This is the right half of a toy car's axle gearbox; it meets the left half 0.8 mm right of the car's middle. Measured from the output axis and that middle, it holds a 4 x 8 x 4 mm bush ending 12 mm out; gears up to 19 mm across on 2 mm pins, 12 and 24.6 mm along a line rising aft at 44 degrees, whose free ends lie 6.5 and 2.8 mm out; and at 36.6 mm a motor 24.2 mm across, 18.3 over its flats, reaching 30.8 mm from the joint, with an 8 mm rear boss and a terminal 8 mm to each side of its axis. It also carries two fore-and-aft 2.5 mm wishbone pins, 16 mm out and 9 above and below, between wishbone eyes 14 mm apart, and a 7.2 mm wide spring unit on a like pin, 28.4 out, 33 up and 6 aft, pushing with up to 35 N. The hull's floor lies 12 mm below, with screw holes 6 mm out, 12.4 ahead and 14 aft, and a rib 10.35 mm out beside them; 90,000 a year.

Gears, motor and suspension all load the same few centimetres, so one ABS moulding holds them and keeps their spacing. It draws sideways from the joint; slides form the holes that cross the pull.

The gear room has a 10 mm radius, about 0.6 mm clear of the largest wheel, inside side walls about 1.5 mm thick. The motor's pocket follows its flats, which stops the can turning, and its end wall is pierced for the rear boss and terminals. Blind, tapered sockets take the gear pins' free ends, so they find their way as the case closes. The sockets run 0.6 mm past the pins' ends, because a 2 x 16 mm pin may be 0.5 mm over length, and a socket that ended with the pin would then hold the joint open by as much. They are still 2.01 mm wide at the end.

Lugs with 2.48 mm holes grip the wishbone pins. The spring's pin is held at both ends by a fork, with a gusset down to the case, because a single ear would twist. Two feet with 2.0 mm pilots stand on the floor, and three bosses take the screws that close the case.

CAD program (FreeCAD, mm):

```python
"""Gear case right."""

import math
import FreeCAD as App
import Part
from FreeCAD import Vector

WALL = 1.6
FINE_DRAFT = 0.6  # ribs, bosses, bores
CORNER_R, POCKET_R = WALL / 2, 0.6  # inside corners of walls, and of pockets that a gear or a motor fills
BOSS_D = 5.6
PILOT_D = 2.0
SHAFT_Z = 50  # gearbox output
BELLY_Z = 36.4
FLOOR_Z = BELLY_Z + WALL
KEEL_Y = (10.35, 12.35)
PIVOT_Y, PIVOT_Z = 16, 9  # inner wishbone pins, above and below the output
ARM_IN = (7, 13)
PIN_D = 2.5
PIN_GRIP = 2.48
STRUT_X = 6
STRUT_TOP = (28.4, 33)
FORK = (3.8, 8.25)  # the ears that carry a spring unit, to each side of it
GUIDE_D = 7.2
MODULE = 0.6
PINION_Z, WHEEL_Z, STEP_Z, FINAL_Z = 10, 30, 12, 28
STEP_W = 5.5
FIRST_MESH, INNER_MESH, LAST_MESH = (MODULE * z / 2 for z in (PINION_Z + WHEEL_Z, STEP_Z + WHEEL_Z, STEP_Z + FINAL_Z))
GEAR_PIN_D, GEAR_PIN_L = 2, 16
PIN_SPARE = 0.6  # depth of a socket beyond its pin, which may be 0.5 over length
TRAIN_ANGLE = 44
CASE_R, CASE_Y, CASE_SPLIT = 11.5, 12, 0.8
CLUSTER_Y = (-6.5, -2.3)
CASE_FEET, FOOT_SCREW_Y, FOOT_L = (-12.4, 14), 6, 5.8  # before and behind the axle
AXLE_D = 4
AXLE_BUSH = (4, 8, 4)
MOTOR_280 = dict(d=24.2, flats=18.3, body=30.8, boss=8)


def polar(r, angle, about=(0, 0)):
    return about[0] + r * math.cos(math.radians(angle)), about[1] + r * math.sin(math.radians(angle))


def rect(x0, x1, z0, z1, y, inset):
    x0, x1, z0, z1 = x0 + inset, x1 - inset, z0 + inset, z1 - inset
    return Part.makePolygon([Vector(x0, y, z0), Vector(x1, y, z0), Vector(x1, y, z1), Vector(x0, y, z1), Vector(x0, y, z0)])


def slot(a, b, r, y, inset):
    r -= inset
    a, b = Vector(a[0], y, a[1]), Vector(b[0], y, b[1])
    along = (b - a).normalize() * r
    across = Vector(-along.z, 0, along.x)
    return Part.Wire([
        Part.Arc(a + across, a - along, a - across).toShape(),
        Part.LineSegment(a - across, b - across).toShape(),
        Part.Arc(b - across, b + along, b + across).toShape(),
        Part.LineSegment(b + across, a + across).toShape(),
    ])


def motor_outline(at, motor, angle, grow, y, inset):
    """A circle with two flats, which face along angle, and rounded corners."""
    grow -= inset
    radius, corner_r = motor["d"] / 2 + grow, grow + 0.7
    cu = motor["flats"] / 2 - 0.7  # centres of the corners
    cv = math.sqrt((motor["d"] / 2 - 0.7) ** 2 - cu ** 2)
    turn = math.atan2(cv, cu)
    flat = cu + corner_r
    mid_u, mid_v = cu + corner_r * math.cos(turn / 2), cv + corner_r * math.sin(turn / 2)
    end_u, end_v = radius * math.cos(turn), radius * math.sin(turn)
    edges = []
    for way in (angle, angle + 180):
        c, s = math.cos(math.radians(way)), math.sin(math.radians(way))
        p = [Vector(at[0] + u * c - v * s, y, at[1] + u * s + v * c) for u, v in (
            (flat, -cv), (flat, cv), (mid_u, mid_v), (end_u, end_v), (0, radius), (-end_u, end_v), (-mid_u, mid_v), (-flat, cv))]
        edges += [
            Part.LineSegment(p[0], p[1]).toShape(),
            Part.Arc(p[1], p[2], p[3]).toShape(),
            Part.Arc(p[3], p[4], p[5]).toShape(),
            Part.Arc(p[5], p[6], p[7]).toShape(),
        ]
    return Part.Wire(edges)


def prism(outline, sizes, start, end, draft=FINE_DRAFT):
    """An outline in (x, z), drawn along y from start; it narrows toward end by the draft."""
    inset = abs(end - start) * math.tan(math.radians(draft))
    return Part.makeLoft([outline(*sizes, start, 0), outline(*sizes, end, inset)], True, True)


def edges_at(shape, level):
    return [e for e in shape.Edges if all(abs(v.Point.y - level) < 0.001 for v in e.Vertexes)]


def rounded(solid, level, r=CORNER_R):
    """With a radius on every edge that lies at this level of y."""
    return solid.makeFillet(r, edges_at(solid, level))


def pocket(outline, sizes, start, end, r=CORNER_R):
    """A drafted prism with a radius round its end."""
    return rounded(prism(outline, sizes, start, end), end, r)


def footed(solid, level, r=CORNER_R):
    """A boss with a radius round its root, where it stands on a floor at this level of y."""
    box = solid.BoundBox
    floor = Part.makeBox(box.XLength + 4, 2, box.ZLength + 4, Vector(box.XMin - 2, level, box.ZMin - 2))
    whole = solid.fuse(floor).removeSplitter()
    box.enlarge(1)
    root = [e for e in edges_at(whole, level) if box.isInside(e.CenterOfMass)]
    return whole.makeFillet(r, root).cut(floor)


def peg(axis, at, d, start, end, draft=FINE_DRAFT):
    """A round boss or core pin along an axis, of diameter d at start."""
    spot = {"x": (start, *at), "y": (at[0], start, at[1]), "z": (*at, start)}[axis]
    way = Vector(*(float(axis == a) for a in "xyz")) * (1 if end > start else -1)
    length = abs(end - start)
    if draft:
        return Part.makeCone(d / 2, d / 2 - length * math.tan(math.radians(draft)), length, Vector(*spot), way)
    return Part.makeCylinder(d / 2, length, Vector(*spot), way)


def bore(axis, at, d, start, end):
    return peg(axis, at, d, start, end, 0)


SIDES = (-1, 1)
ORIGIN = (0, 0)
TRAIN = [polar(s, TRAIN_ANGLE) for s in (LAST_MESH + INNER_MESH + FIRST_MESH, LAST_MESH + INNER_MESH, LAST_MESH, 0)]  # motor, two clusters, output
CASE_SCREWS = [polar(t, TRAIN_ANGLE + 90, polar(s, TRAIN_ANGLE)) for s, t in ((12, 13.4), (21, -13.4), (49.8, 0))]
GEAR_PIN_Y = (-13.2, -9.5)  # left ends of the clusters' pins


def case_half():
    """Wishbone lugs, spring tower, feet and screw bosses round the gear box."""
    split, top = CASE_SPLIT, STRUT_TOP
    tower = STRUT_X + GUIDE_D / 2
    half = [prism(slot, (TRAIN[3], TRAIN[1], CASE_R), split, CASE_Y)]
    for z in (-PIVOT_Z, PIVOT_Z):
        half.append(prism(rect, (-ARM_IN[0], ARM_IN[0], z - 3, z + 3), split, PIVOT_Y))
        half.append(bore("x", (PIVOT_Y, z), 5.6, 0.2 - ARM_IN[0], ARM_IN[0] - 0.2))
    for x, z in zip(CASE_FEET, (-2, 2)):
        half.append(pocket(rect, (x - FOOT_L / 2, x + FOOT_L / 2, FLOOR_Z - SHAFT_Z - 0.06, z), split, KEEL_Y[0] - 0.1))
    below = [(CASE_Y, 14), (35, 14), (35, top[1] - 2), (top[0], top[1] - 2), (CASE_Y, 14)]
    below = Part.Face(Part.makePolygon([Vector(0, y, z) for y, z in below])).extrude(Vector(20, 0, 0))
    half.append(prism(rect, (tower + 1.6, tower + 4.4, 15, top[1]), split, top[0]).cut(below))
    for way in SIDES:  # the tower is a fork, which holds its pin at both ends
        near, far = sorted(STRUT_X + way * u for u in FORK)
        half.append(prism(rect, (near - 0.35, far + 0.35, top[1] - 3.1, top[1] + 3.1), split, top[0]))
        half.append(bore("x", top, 5.5, near, far))
    half.append(prism(rect, (STRUT_X - 5, STRUT_X + 5, top[1] - 1.1, top[1] + 1.1), split, top[0] - 6))
    half.append(prism(slot, ((STRUT_X - 6, top[1] - 2), (tower - 1.4, 23), 0.9), split, CASE_Y - 0.5))
    half += [peg("y", at, BOSS_D + 0.3, split, split + 8.6) for at in CASE_SCREWS]
    return half[0].multiFuse(half[1:]).removeSplitter()


def case_core_pins():
    """Holes across the pull: for the wishbone and spring pins along x, and for the foot screws."""
    along = [bore("x", (PIVOT_Y, z), PIN_GRIP, -8, 7.2) for z in (-PIVOT_Z, PIVOT_Z)]
    along.append(bore("x", STRUT_TOP, PIN_D + 0.1, STRUT_X - FORK[1] - 1, STRUT_X))
    along.append(bore("x", STRUT_TOP, PIN_GRIP, STRUT_X, STRUT_X + FORK[1] + 0.15))
    feet = [bore("z", (x, FOOT_SCREW_Y), PILOT_D, FLOOR_Z - SHAFT_Z - 1, FLOOR_Z - SHAFT_Z + 7.6) for x in CASE_FEET]
    return along + feet


def case_room():
    floor = CASE_Y - WALL
    face = CLUSTER_Y[1] + STEP_W + 0.2
    room = prism(slot, (TRAIN[3], TRAIN[1], CASE_R - 1.45), CASE_SPLIT, floor)
    bosses = [
        peg("y", ORIGIN, AXLE_BUSH[1] + 3, floor, CASE_Y - AXLE_BUSH[2] - 0.9),
        peg("y", TRAIN[2], 4.8, floor, face),
        prism(motor_outline, (TRAIN[0], MOTOR_280, TRAIN_ANGLE, 1.95), floor, CASE_SPLIT),
        peg("y", TRAIN[1], 4.9, floor, CASE_SPLIT),
    ]
    return rounded(room, floor, POCKET_R).cut([footed(boss, floor, POCKET_R) for boss in bosses])


def pin_socket(at, y):
    """A gear's pin is pressed into one half, and a blind, tapered socket in the other shuts it in."""
    end = y + GEAR_PIN_L + PIN_SPARE
    return peg("y", at, GEAR_PIN_D + 0.16, end - 7, end)


def case_holes():
    sockets = [pin_socket(at, y) for at, y in zip(TRAIN[1:3], GEAR_PIN_Y)]
    seat, shoulder = AXLE_BUSH[1] / 2 - 0.03, CASE_Y - AXLE_BUSH[2]
    profile = [(0, 0), (AXLE_D / 2 + 0.6, 0), (AXLE_D / 2 + 0.8, shoulder), (seat, shoulder), (seat, shoulder + 2.8), (seat + 0.5, CASE_Y + 0.5), (0, CASE_Y + 0.5), (0, 0)]
    bush_seat = Part.Face(Part.makePolygon([Vector(r, y, 0) for r, y in profile])).revolve(Vector(0, 0, 0), Vector(0, 1, 0), 360)
    return [*case_core_pins(), *sockets, bush_seat]


def motor_tabs(at, motor, angle):
    return [polar(s * motor["d"] * 0.33, angle + 90, at) for s in SIDES]


def motor_end_holes(at, motor, angle, back):
    return [bore("y", at, motor["boss"] + 0.2, back - 1, back + 2), *(bore("y", tab, 3.6, back - 1, back + 2) for tab in motor_tabs(at, motor, angle))]


back = CASE_SPLIT + MOTOR_280["body"] + 0.1
case = case_half().multiFuse([
    prism(motor_outline, (TRAIN[0], MOTOR_280, TRAIN_ANGLE, 1.9), CASE_SPLIT, back + WALL),
    peg("y", TRAIN[1], 4.6, CASE_SPLIT + 0.5, CLUSTER_Y[0] + STEP_W + 0.2),
]).removeSplitter()
case = case.cut([
    case_room(),
    pocket(motor_outline, (TRAIN[0], MOTOR_280, TRAIN_ANGLE, 0.38), CASE_SPLIT, back, POCKET_R),
]).removeSplitter()
case = case.cut([
    *case_holes(),
    *(peg("y", at, PILOT_D, CASE_SPLIT, CASE_SPLIT + 9) for at in CASE_SCREWS),
    *motor_end_holes(TRAIN[0], MOTOR_280, TRAIN_ANGLE, back),
]).removeSplitter()

result = case
Part.show(result)
```
